Between the wide base of a round robot and its narrower drum a gap is left at the rear, and this part closes it so that nothing falls onto the plate above the electronics. It lies on that plate at 393 mm height, and is held by a half-ring cover of ABS, 272 mm in inner radius, whose top is at 399 mm; the drum's outer radius is 245 mm. From 101.25° to 258.75° round from the front the drum is a door, whose lower edge swings past at 403 mm, and behind it hinge and latch parts reach out to a radius of 236 mm. It comes off to the rear together with the cover; 60 a year.

Everything here happens between 393 and 399 mm, so the part is a flat half ring of 6 mm ABS, laid on the plate and flush with the cover's top. That leaves the door 4 mm of air.

The outer edge is cut to 272 mm and cemented into the cover. ABS on ABS makes a solvent joint, and both grow alike with heat.

Beside the fixed parts of the drum the inner edge stops at 245.5 mm, half a millimetre clear. Under the door it would leave an open line to look and drop things through, so there it runs on inward to 239 mm, beneath the door's skin. That still clears the hinge and latch parts by 3 mm.

Black sheet needs no paint, and a flat outline cut on a router needs no tool of its own. A laser won't do: it melts and chars ABS of this thickness, and the fumes contain hydrogen cyanide.

The part in FreeCAD (millimetres):

```python
"""Waist ring. z = 0 is the upper face of the plate it lies on, at 393 mm height; the front points to -x."""

import math

import FreeCAD as App
import Part
from FreeCAD import Vector

BASE_R = 280
SKIN = 3  # ABS sheet of skirts, drum and edging
SEAM = 0.1  # half of a gap between base covers, degrees
SHOULDER_Z = (351, 399)
SHOULDER_T = 8
WAIST_R = BASE_R - SHOULDER_T
DRUM_R = 245
DRUM_SEAM = 101
DRUM_GAP = 0.25
FLOOR_UNDER = 120
FLOOR_T = 6
PLATE_T = 6
LOWER_POST_L, POST_L = 118, 137
FLOOR_Z = FLOOR_UNDER + FLOOR_T  # upper faces
SHELF_Z = FLOOR_Z + LOWER_POST_L + PLATE_T
DECK_Z = SHELF_Z + POST_L + PLATE_T
DOOR_SPAN = (DRUM_SEAM + DRUM_GAP, 360 - DRUM_SEAM - DRUM_GAP)


def sector(r0, r1, start, end):
    """A piece of a ring between two bearings."""
    a0, a1 = math.radians(180 + start), math.radians(180 + end)
    inner = Part.ArcOfCircle(Part.Circle(Vector(0, 0, 0), Vector(0, 0, 1), r0), a0, a1)
    outer = Part.ArcOfCircle(Part.Circle(Vector(0, 0, 0), Vector(0, 0, 1), r1), a0, a1)
    edges = [
        inner.toShape(),
        Part.LineSegment(inner.EndPoint, outer.EndPoint).toShape(),
        outer.toShape(),
        Part.LineSegment(outer.StartPoint, inner.StartPoint).toShape(),
    ]
    return Part.Face(Part.Wire(edges))


height = Vector(0, 0, SHOULDER_Z[1] - DECK_Z)
ring = sector(DRUM_R + 0.5, WAIST_R, 90 + SEAM, 270 - SEAM).extrude(height)
lip = sector(DRUM_R - 2 * SKIN, DRUM_R + 1, *DOOR_SPAN).extrude(height)  # runs in under the door

result = ring.fuse(lip).removeSplitter()
Part.show(result)
```
